Small pulley for the cords in a prosthetic hand. Two sit side by side in one sliding carrier, and each turns a cord back on itself.

- Axle: fixed stainless dowel, 5 mm.
- Carrier: slot 3.2 mm wide. The axles are 11.6 mm apart, and the slot's end wall is 6 mm from the nearer one.
- Cord: 1.5 mm polyethylene braid. Its fixed end lies 4.85 mm beside the axle, and the cord should run straight to it.
- Load: up to 150 N in each strand, 300 N on the axle. Slow part-turns, many times a day.
- Sweat and damp; oil can't be counted on.
- 100 a year.

The cord's centre must run 4.85 mm from the axle, so the groove's root is 2 x 4.85 - 1.5 = 8.2 mm in diameter. The rim is 11 mm, which leaves 0.6 mm between the two pulleys.

300 N on a bore 5 mm across and 2.8 mm long is 21 MPa. That is high for nylon that rubs, and modest for brass turning slowly on a stainless dowel. Free-cutting brass also resists damp, and it can be turned and reamed from bar in one set-up.

The bore has 0.03 mm of play. At 2.8 mm the pulley has 0.2 mm on each side in its slot. The groove has a 1 mm radius, a little more than the cord's 0.75 mm, so the braid lies round and isn't pinched. The pulleys are tumbled afterwards, because a sharp rim would fray it.

CAD program (OpenSCAD, mm):

```openscad
// Sheave.

$fn = 96;

SHEAVE_D = 11;
SHEAVE_ROOT_D = 8.2;
SHEAVE_T = 2.8;
SHEAVE_GROOVE_R = 1;
SHEAVE_PIN = [5, 8];
EYE_PLAY = 0.03;

root = SHEAVE_ROOT_D / 2 + SHEAVE_GROOVE_R;

module sheave() {
    rotate_extrude()
        difference() {
            translate([(SHEAVE_PIN[0] + EYE_PLAY) / 2, -SHEAVE_T / 2])
                square([(SHEAVE_D - SHEAVE_PIN[0] - EYE_PLAY) / 2, SHEAVE_T]);
            hull()
                for (x = [root, root + 2])
                    translate([x, 0])
                        circle(r = SHEAVE_GROOVE_R);
        }
}

sheave();
```
